The top of a monitor arm's desk foot has a shallow recess. Please design the soft, non-slip piece that fills it, where a pen or a phone can be put down.

Measure from the centre of the recess floor. The floor is 53.2 mm wide and 21.4 mm deep, with corners of about R4, and the walls lean outward by 3 degrees. The foot's top lies 1.75 mm above the floor at the middle and falls by 2 degrees toward the user. The piece should lie flush with it.

A 15 mm hole goes through the floor at the centre. The casting is about 2.2 mm thick there, with at least 10 mm of free space below. The piece goes in from above by hand and must not lift out when wiped. Indoor use, 30,000 a year.

A soft surface that also grips its own hole suggests one moulding in TPE. The slab is 52 × 21 mm, which leaves 0.6 mm at each end and 0.2 mm along each long side of the floor. Its top slopes by 2 degrees to follow the foot, so it is about 2.1 mm thick at the back and 1.4 mm at the front.

The hole is the only place to hold it. A round peg 15.4 mm across goes in 0.4 mm tight on the diameter. It is hollow, with a wall of 1.8 mm at the root and 1 mm at the end, so that it can give as it is pushed in. At 4.5 mm long it passes right through the floor, and its last 1.5 mm tapers to find the hole. The mould parts at the slab's underside and needs no slides.

The part in FreeCAD (millimetres):

```python
"""Top insert. The centre of the recess floor is at (0, 50, 18.5) here; +y points toward the user and +z up."""

from math import radians, tan
import FreeCAD as App
import Part
from FreeCAD import Vector

FOOT_H = 22
FOOT_FALL = 2
INSERT_W, INSERT_L, INSERT_Y, INSERT_Z = 52, 21, 50, 18.5
INSERT_PEG = 15
CORNER_R = 3.7
HEIGHT = 3
TAPER = 1


def slope(angle):
    return tan(radians(angle))


def prism(points, direction):
    return Part.Face(Part.makePolygon(points + points[:1])).extrude(direction)


origin = Vector(0, INSERT_Y, INSERT_Z)
up = Vector(0, 0, 1)
r = INSERT_PEG / 2 + 0.2

# Tapered plate: two crossing bars with a quarter cone in each corner
x, y = INSERT_W / 2, INSERT_L / 2
cx, cy = x - CORNER_R, y - CORNER_R
inset = HEIGHT * slope(TAPER)
wide_bar = prism(
    [Vector(-x, -cy, 0), Vector(x, -cy, 0), Vector(x - inset, -cy, HEIGHT), Vector(inset - x, -cy, HEIGHT)],
    Vector(0, 2 * cy, 0),
)
long_bar = prism(
    [Vector(-cx, -y, 0), Vector(-cx, y, 0), Vector(-cx, y - inset, HEIGHT), Vector(-cx, inset - y, HEIGHT)],
    Vector(2 * cx, 0, 0),
)
corners = []
for px, py, angle in [(cx, cy, 0), (-cx, cy, 90), (-cx, -cy, 180), (cx, -cy, 270)]:
    corner = Part.makeCone(CORNER_R, CORNER_R - inset, HEIGHT, Vector(0, 0, 0), up, 90)
    corners.append(corner.rotated(Vector(0, 0, 0), up, angle).translated(Vector(px, py, 0)))
plate = wide_bar.multiFuse([long_bar] + corners).removeSplitter().translated(origin)

above_foot = (
    Part.makeBox(200, 200, 10, Vector(-100, -100, 0))
    .rotated(Vector(0, 0, 0), Vector(1, 0, 0), -FOOT_FALL)
    .translated(Vector(0, 0, FOOT_H))
)

profile = [(r, 0), (r - 0.03, -3), (r - 0.6, -4.5), (r - 1.6, -4.5), (r - 1.8, 0), (r, 0)]
peg = (
    Part.Face(Part.makePolygon([Vector(px, 0, pz) for px, pz in profile]))
    .revolve(Vector(0, 0, 0), up, 360)
    .translated(origin)
)

result = plate.cut(above_foot).fuse(peg).removeSplitter()
Part.show(result)
```
